- A toy robot carries a lithium pouch cell in a bay in its back. This part keeps the cell from rattling and holds it in place when the cover is off.
- Datum: the centre of the cell's face towards the bay's floor.
- Cell: 32 × 20 mm, 9 mm thick, 10 g, with a soft pouch that may swell slightly with age.
- Bay: flat ABS floor; 11 mm from floor to cover.
- An opening in the floor, for the cell's plug, begins 13.4 mm from the datum towards the lead end. It must stay clear.
- Load: the cell's weight, 0.1 N, in any attitude, and a child's shaking.
- Needed: 60,000 a year.

A pouch cell shouldn't be gripped by hard ribs, so it lies on a soft layer that sticks to both cell and floor. Double-sided foam tape does this in one piece, and a steel-rule die cuts it from the roll.

The thickness comes from the bay's depth. Of 11 mm the cell takes 9; a 1 mm pad leaves 1 mm under the cover for swelling.

The pad is 22 × 16 mm. Half its length is 11 mm, so it ends 2.4 mm short of the plug's opening. A 26 mm pad would end only 0.4 mm short, and if it were placed half a millimetre off, its adhesive would hang over the edge. The pad stays 2 mm inside the cell's long sides, which allows for crooked placing by hand. Its 350 mm² or so of adhesive is ample for 10 g. The corners are rounded to 2 mm, so they are less likely to peel when the liner comes off.

CAD program (build123d, mm):

```python
"""Cell pad. The origin is the centre of its face on the bay's floor, PAD_T below the brief's datum; z points to the cell."""

import math
from build123d import *

CELL_L = 32
CELL_W = 20
PAD_T = 1


def oblong(at, width, height, radius=0.0):
    return [(at[0] + i * width / 2, at[1] + j * height / 2, radius) for i, j in ((-1, -1), (1, -1), (1, 1), (-1, 1))]


def outline(points, plane=Plane.XY, inset=0.0):
    """The sketch of a polygon. A point's third number rounds its corner; an inset moves every edge inward."""
    corners = [Vector(p[0], p[1]) for p in points]
    hand = math.copysign(1, sum(a.cross(b).Z for a, b in zip(corners, corners[1:] + corners[:1])))
    arcs = []
    for before, here, after, p in zip(corners[-1:] + corners[:-1], corners, corners[1:] + corners[:1], points):
        u, v = (here - before).normalized(), (after - here).normalized()
        here += Vector(-u.Y - v.Y, u.X + v.X) * (hand * inset / (1 + u.dot(v)))
        turn = math.atan2(u.cross(v).Z, u.dot(v))
        if len(p) > 2 and p[2]:
            radius = max(p[2] - inset * math.copysign(1, turn * hand), 0.2)
            run, rise = radius * math.tan(abs(turn) / 2), radius * (1 / math.cos(turn / 2) - 1)
            arcs.append([here - u * run, here + (v - u).normalized() * rise, here + v * run])
        else:
            arcs.append([here])
    edges = []
    for arc, following in zip(arcs, arcs[1:] + arcs[:1]):
        edges += [Edge.make_three_point_arc(*arc)] if len(arc) > 1 else []
        edges.append(Edge.make_line(arc[-1], following[0]))
    face = Face(Wire(edges))
    return plane * (face if hand > 0 else -face)


PAD = oblong((0, 0), CELL_L - 10, CELL_W - 4, 2)  # its end stays clear of the plug's opening

with BuildPart() as pad:
    extrude(outline(PAD), PAD_T)

result = pad.part
```
